A robot's thigh consists of two equal flat sides, 20 a year, that carry the knee servo below the hip. From the hip axis (y backward, z up), each takes a 28 mm horn with eight M2.5 threads, 3.6 mm deep, on a 22 mm circle and an 8 mm hub; M2.5 screws of the knee unit at (-16, -129), (-37, -146), (-22, -135.5) and (-29, -141), and M3 at (-24, -126) and (-38, -138); and 3 mm screws of two cross-pieces at (-25.5, -77), (-28.5, -91), (-1, -92) and (-3, -102). The shin moves in the same plane: its end sweeps 15 mm round the knee axis at (0, -169), and when folded its edge runs from (-4, -145) to (27, -31), behind the thigh. One side may carry the knee's full 11.7 N m, falls are frequent, and cables are tied along it.

The outline follows from the folded shin. The plate leans forward from the hip, keeps 4 to 7 mm in front of the shin's edge, and ends 27 mm from the knee axis, where it holds only the servo's case.

I mill it from 3 mm aluminium 7075-T6. It is no stiffer than ordinary aluminium, but it yields much later, so a fall is less likely to leave it bent. With 33 mm of metal left beside the cross-pieces' holes, 11.7 N m makes 11,700 / (3 x 33² / 6) = 21 MPa in its own plane. At 3 mm, an M2.5 x 6 screw also reaches 3 mm into the horn and doesn't pass through it.

A 16 mm radius surrounds the horn. Pairs of 3.2 mm holes, 8 mm apart, take the cable ties. The plate is flat with plain holes, so one program makes all four sides.

The part in FreeCAD (millimetres):

```python
"""Thigh plate. Drawn in (y, z) from the hip."""

import math
import FreeCAD as App
import Part
from FreeCAD import Vector

THIGH = 169
M25_CLEAR = 2.7
M3_CLEAR = 3.2
TIE_HOLE = 3.2
TIE_PITCH = 8
HORN_CIRCLE = 22
HUB_CLEAR = 8.2
XH_TAIL = 44.75
XH_FACE_HOLES = [(-13.5, -41), (13.5, -41)]
LEG_PLATE_T = 3
PLATE_END = 15
KNEE_SET = 40
HOLDER_TOP = 7
KNEE_SCREWS = [(x, -XH_TAIL - HOLDER_TOP / 2) for x in (-9, 9)]
LADDER_AT = (-27, -84)
LADDER_SLOPE = 12
LADDER_SCREWS = (-7, 7)
BRACE_AT = (-2, -97)
BRACE_SCREWS = (-5, 5)
THIGH_TIES = [(2, -32), (-19, -108)]
KNEE_TIE = (-28, -151)
BRACKET_SCREWS = [(-4.5, -40), (4.5, -40)]


def ring(d, angles):
    return [(d / 2 * math.cos(math.radians(a)), d / 2 * math.sin(math.radians(a))) for a in angles]


def shifted(points, x, y):
    return [(u + x, v + y) for u, v in points]


def turned(points, angle, x=0, y=0):
    c, s = math.cos(math.radians(angle)), math.sin(math.radians(angle))
    return [(x + u * c - v * s, y + u * s + v * c) for u, v in points]


EIGHT = ring(HORN_CIRCLE, range(0, 360, 45))


def shape(points, r, height):
    """A polygon plate with round corners."""
    outline = Part.makePolygon([Vector(x, y, 0) for x, y in points + points[:1]])
    solid = Part.Face(outline).extrude(Vector(0, 0, height))
    corners = [e for e in solid.Edges if e.BoundBox.ZLength > height / 2]
    return solid.makeFillet(r, corners)


def holes(points, d):
    return [Part.makeCylinder(d / 2, LEG_PLATE_T + 2, Vector(x, y, -1)) for x, y in points]


def horn_holes(x, y, pattern=EIGHT):
    return holes([(x, y)], HUB_CLEAR) + holes(shifted(pattern, x, y), M25_CLEAR)


def on_knee_servo(points):
    """Points of the knee servo's face in the thigh's (y, z)."""
    return turned(points, 180 + KNEE_SET, 0, -THIGH)


LADDER_HOLES = turned([(0, v) for v in LADDER_SCREWS], -LADDER_SLOPE, *LADDER_AT)
BRACE_HOLES = turned([(0, v) for v in BRACE_SCREWS], -LADDER_SLOPE, *BRACE_AT)


def tie_holes(places):
    return holes([(y + s * TIE_PITCH / 2, z) for y, z in places for s in (1, -1)], TIE_HOLE)


plate = shape([(-PLATE_END, 0), (-45, -142), (-30, -160), (-6, -137), (22, -22), (14, 5)], 4, LEG_PLATE_T)
# The seam of the round end faces down, inside the plate
end = Part.makeCylinder(PLATE_END + 1, LEG_PLATE_T)
end.rotate(Vector(0, 0, 0), Vector(0, 0, 1), -90)
plate = plate.fuse(end).removeSplitter()

cutters = horn_holes(0, 0)
cutters += holes(on_knee_servo(XH_FACE_HOLES + BRACKET_SCREWS), M25_CLEAR)
cutters += holes(on_knee_servo(KNEE_SCREWS) + LADDER_HOLES + BRACE_HOLES, M3_CLEAR)
cutters += tie_holes(THIGH_TIES)
cutters += holes([KNEE_TIE], TIE_HOLE)

result = plate.cut(cutters)
Part.show(result)
```
